Joins the right front caster of a wheelchair to its frame. Datum: the caster's vertical stem axis, at the lower bearing's underside.
- Stem: 12 mm, in two 6001 bearings (28 x 8 mm), at heights 0 to 8 and 36 to 44. Above it come a washer and screw head 5 mm high, and a dust cap for a 28 mm bore that reaches 4 mm in.
- Frame: a flat vertical face 40 mm inboard. It has 9 mm countersunk holes 101 mm ahead of the stem, at heights 14 and 44, and 5 mm dowels 109 mm ahead, at 6.5 and 51.5, standing 9.5 mm proud.
- A 28 mm adhesive reflector strip goes on the outward side.
- Load: 450 N on the caster, three times that at a kerb, with the wheel 54 mm behind the stem.
- Rain and road dirt; 150 a year.

At a kerb 1.35 kN acts 163 mm behind the dowels. That twists the joint with 220 N m, or 4.9 kN on each dowel before friction helps. So the root is reamed for both dowels, 45 mm apart, and tapped for two M8 screws that hold it against the frame.

I mill the bracket from 6061 block, 58 mm high, half from each side. All its openings run straight through vertically, so two set-ups reach everything but the holes in the root, which are made in a jig.

The arm is 40 mm wide with 5 mm side walls. At the far end of the opening beside the stem boss, the kerb load bends it with 1.35 × 101 = 136 N m, and two walls of 5 x 58 mm then see about 24 MPa.

The upper bearing's bore goes on to the top, which leaves 14 mm for screw head and dust cap. The outer side is one smooth 64 mm curve running into a flat, so that the reflector sticks.

CAD program (CadQuery, mm):

```python
"""Right caster bracket."""

import math
import cadquery as cq

DOWEL_GRIP = 0.02
LEAD_IN = 0.4
JOINT_DOWEL = (5, 16)
DOWEL_SEAT = 6.5
FRAME_Y = 244
FRAME_T = 20
FRAME_OUT = FRAME_Y + FRAME_T
BRACKET_SCREW_X, BRACKET_SCREW_Z = -101, (14, 44)
BRACKET_DOWEL_X, BRACKET_DOWEL_Z = -109, (6.5, 51.5)  # two dowels keep the caster's stem upright
STEM_Y = 304
BRACKET_H = 58
BRACKET_R = 20
STEM_RECESS = 14
BRACKET_BEND = (-54, -44, 64)  # centre and radius of its outer curve
BEARINGS = {"608": (8, 22, 7), "6001": (12, 28, 8), "6003": (17, 35, 10), "6201": (12, 32, 10)}
RING_GRIP = 0.01  # interference of a bearing's pressed ring
PITCH = {3: 0.5, 4: 0.7, 5: 0.8, 6: 1, 8: 1.25}


def polar(r, angle, start=(0, 0)):
    return (start[0] + r * math.cos(math.radians(angle)), start[1] + r * math.sin(math.radians(angle)))


def heading(a, b):
    return math.degrees(math.atan2(b[1] - a[1], b[0] - a[0]))


def closed(arcs):
    """A wire from (start, middle, end) arcs, joined by straight lines."""
    profile = cq.Workplane("XY").moveTo(*arcs[0][0])
    for (a, m, b), after in zip(arcs, arcs[1:] + arcs[:1]):
        if math.dist(a, b) > 1e-6:
            profile = profile.threePointArc(m, b)
        if math.dist(b, after[0]) > 1e-6:
            profile = profile.lineTo(*after[0])
    return profile.wire()


def rounded(corners):
    """A polygon of (x, y, corner radius)."""
    arcs = []
    for before, here, after in zip(corners[-1:] + corners[:-1], corners, corners[1:] + corners[:1]):
        r, come = here[2], heading(before, here)
        turn = (heading(here, after) - come + 180) % 360 - 180
        side = math.copysign(90, turn)
        start = polar(-r * math.tan(math.radians(abs(turn) / 2)), come, here)
        centre = polar(r, come + side, start)
        arcs.append((start, polar(r, come - side + turn / 2, centre), polar(r, come - side + turn, centre)))
    return closed(arcs)


def band(circles):
    """The outline of a band laid anticlockwise round circles (x, y, radius); a negative radius is a hollow."""
    ways = [heading(a, b) - math.degrees(math.asin((b[2] - a[2]) / math.dist(a[:2], b[:2]))) for a, b in zip(circles, circles[1:] + circles[:1])]
    arcs = []
    for (x, y, r), come, go in zip(circles, ways[-1:] + ways[:-1], ways):
        turn = (go - come) % 360 if r > 0 else -((come - go) % 360)
        arcs.append(tuple(polar(r, come - 90 + turn * k / 2, (x, y)) for k in range(3)))
    return closed(arcs)


def turned(plane, at, points):
    """A tool turned from half its section, about the plane's y axis."""
    return cq.Workplane(plane, origin=at).polyline(points).close().revolve(360, (0, 0), (0, 1))


def tapped(at, m, depth):
    """A blind thread along +y, drawn at its major diameter."""
    r = m / 2
    core, deep = r - PITCH[m] / 2, depth + 2 * PITCH[m]
    return turned("XY", at, [(0, 0), (r, 0), (r, depth), (core, depth), (core, deep), (0, deep + 0.6 * core)])


def dowel_port(at):
    """A blind reamed hole along +y."""
    r, depth = (JOINT_DOWEL[0] + DOWEL_GRIP) / 2, JOINT_DOWEL[1] - DOWEL_SEAT + 1.5
    return turned("XY", at, [(0, 0), (r + LEAD_IN, 0), (r, LEAD_IN), (r, depth), (0, depth + 0.6 * r)])


def stem_bore():
    """The stem's clearance hole with a bearing seat at each end."""
    _, outer, width = BEARINGS["6001"]
    r, clear = (outer - RING_GRIP) / 2, 24 / 2
    shoulder = BRACKET_H - STEM_RECESS - width
    return turned("XZ", (0, 0, 0), [
        (0, 0), (r + LEAD_IN, 0), (r, LEAD_IN), (r, width), (clear, width),
        (clear, shoulder), (r, shoulder), (r, BRACKET_H - LEAD_IN), (r + LEAD_IN, BRACKET_H), (0, BRACKET_H)])


BRACKET_ROOT = FRAME_OUT - STEM_Y


def make_right_caster_bracket():
    outline = band([(-119, BRACKET_ROOT, 0), (-87, BRACKET_ROOT, 0), (-62, -45, -25), (0, 0, BRACKET_R), BRACKET_BEND])
    cell = rounded([(-51, -15, 5), (-51, 15, 5), (-74, 12, 25), (-93, -3, 5), (-84, -18, 5), (-72, -15, 20)])
    window = rounded([(-47, -15, 5), (-19, -15, 5), (-19, 15, 5), (-47, 15, 5)])
    bracket = (
        outline.extrude(BRACKET_H)
        .cut(cell.extrude(BRACKET_H))
        .cut(window.extrude(BRACKET_H))
        .cut(stem_bore())
    )
    for z in BRACKET_SCREW_Z:
        bracket = bracket.cut(tapped((BRACKET_SCREW_X, BRACKET_ROOT, z), 8, 17))
    for z in BRACKET_DOWEL_Z:
        bracket = bracket.cut(dowel_port((BRACKET_DOWEL_X, BRACKET_ROOT, z)))
    return bracket


result = make_right_caster_bracket()
```
